Each robot wrist has two of these, 600 a year: one takes torque from a belt pulley to a mitre gear, the other from a mitre gear to a reducer's input gear, 65 N m at peak in both directions. Measured from the point where the gears' axes meet, 6005 bearings (bore 25, width 12) stand at 50 to 62 and 110 to 122, and 30 mm lip seals run at 65 to 72 and, on one of the two, at 100 to 107. Hubs bored 19, with 6 mm keyways, sit beyond the bearings at both ends; they are 23 mm long, except the input gear, which is bored 24.5 deep, and an M8 screw draws each against its bearing.

Both places ask for the same bearings and bores, so the shaft is symmetrical: one part serves both, and it can't be fitted the wrong way round.

It is turned from 42CrMo4, with milled keyways and ground running surfaces. A 30 mm collar from 62 to 110 spaces the bearings and is also the track for the seals. Journals of 25 follow, then 19 mm ends with 20 mm keyways.

The keyed ends are weakest. Counting only the 15.5 mm left beside the keyway, 65 N m gives 16 x 65,000 / (π x 15.5³) = 89 N/mm², or about 96 with the M8 thread in its middle. The mitre gear overhangs its bearing, so its end also bends. The middle of its teeth (24 of module 2.5, 13 mm wide) lies 25.4 mm from the shaft's axis and 24.6 mm out from the bearing, and takes 65,000 / 25.4 = 2,560 N; the moments of the gear's thrust and radial force cancel at the bearing's face. That makes 63 N m there, or 32 x 63,000 / (π x 15.5³) = 172 N/mm², about 185 with the thread. Together they come to √(185² + 3 x 96²) = 249 N/mm², a third of the 750 or so at which this steel yields when quenched and tempered. The bending alternates with every turn: on the full 19 mm, less the thread, it is 97 N/mm², and even three times that, for the notch of a keyed hub, stays well under the 500 or so that the steel stands in endless bending.

The ends stop 0.5 mm short of the 23 mm hubs' outer faces, and 2 mm short of the floor in the input gear. The end screw therefore clamps hub, bearing ring and collar in one stack, which takes up play as the drive reverses. The collar's edges are bevelled, so the seals' lips slide on without being cut.

The part in CadQuery (millimetres):

```python
"""Bevel shaft."""

import math
import cadquery as cq

DRILL_POINT = 118

# small shaft
SHAFT_D = 19
SHAFT_LENGTH = 22.5
KEY_WIDTH, KEY_LENGTH = 6, 20  # DIN 6885
KEY_DEPTH = 3.5  # in the shaft
SCREW = 8
SCREW_PITCH = 1.25
TAP_DRILL = 6.8

MOTOR_COLLAR = 22
MITRE_BACK = 50
PLATE_SEAT = 100

BEARING_6005, DRIVE_PLANE = (25, 47, 12), PLATE_SEAT + MOTOR_COLLAR
SHAFT_COLLAR = (MITRE_BACK + BEARING_6005[2], DRIVE_PLANE - BEARING_6005[2])
SHAFT_SEAL = (30, 42, 7)
SHAFT_MIDDLE = (MITRE_BACK + DRIVE_PLANE) / 2
JOURNAL = BEARING_6005[0] + 0.006  # k5
SHAFT_R = SHAFT_D / 2 - 0.01
SHAFT_TOP = DRIVE_PLANE + SHAFT_LENGTH
SHAFT_HALF = [
    (SHAFT_SEAL[0] / 2, SHAFT_COLLAR[1] - 2.5),
    (SHAFT_SEAL[0] / 2 - 0.8, SHAFT_COLLAR[1]),
    (JOURNAL / 2, SHAFT_COLLAR[1]),
    (JOURNAL / 2, DRIVE_PLANE - 1),
    (BEARING_6005[0] / 2 - 0.5, DRIVE_PLANE - 0.5),
    (SHAFT_R, DRIVE_PLANE - 0.5),
    (SHAFT_R, SHAFT_TOP - 0.5),
    (SHAFT_R - 0.5, SHAFT_TOP),
]
SHAFT_OUTSIDE = [(r, 2 * SHAFT_MIDDLE - z) for r, z in SHAFT_HALF[::-1]] + SHAFT_HALF
SHAFT_ENDS = (MITRE_BACK - SHAFT_LENGTH, DRIVE_PLANE)  # where the keyed ends begin


def turned(profile):
    """A profile (radius, height), revolved about z."""
    return cq.Workplane("XZ").polyline(profile).close().revolve(360, (0, 0, 0), (0, 1, 0))


shaft = turned([(0, SHAFT_OUTSIDE[0][1]), *SHAFT_OUTSIDE, (0, SHAFT_OUTSIDE[-1][1])])

# end screws
thread_end = SHAFT_TOP - 2 * SCREW
drill_end = thread_end - 3 * SCREW_PITCH
end_tap = turned([
    (0, SHAFT_TOP + 0.5),
    (SCREW / 2, SHAFT_TOP + 0.5),
    (SCREW / 2, thread_end),
    (TAP_DRILL / 2, thread_end),
    (TAP_DRILL / 2, drill_end),
    (0, drill_end - TAP_DRILL / 2 / math.tan(math.radians(DRILL_POINT / 2))),
])
shaft = shaft.cut(end_tap).cut(end_tap.mirror("XY", (0, 0, SHAFT_MIDDLE)))

# keyways, on the +x side
key_seats = (
    cq.Workplane("YZ")
    .workplane(offset=SHAFT_D / 2 - KEY_DEPTH)
    .pushPoints([(0, start + SHAFT_LENGTH / 2) for start in SHAFT_ENDS])
    .slot2D(KEY_LENGTH, KEY_WIDTH, 90)
    .extrude(2 * KEY_DEPTH)
)

result = shaft.cut(key_seats)
```
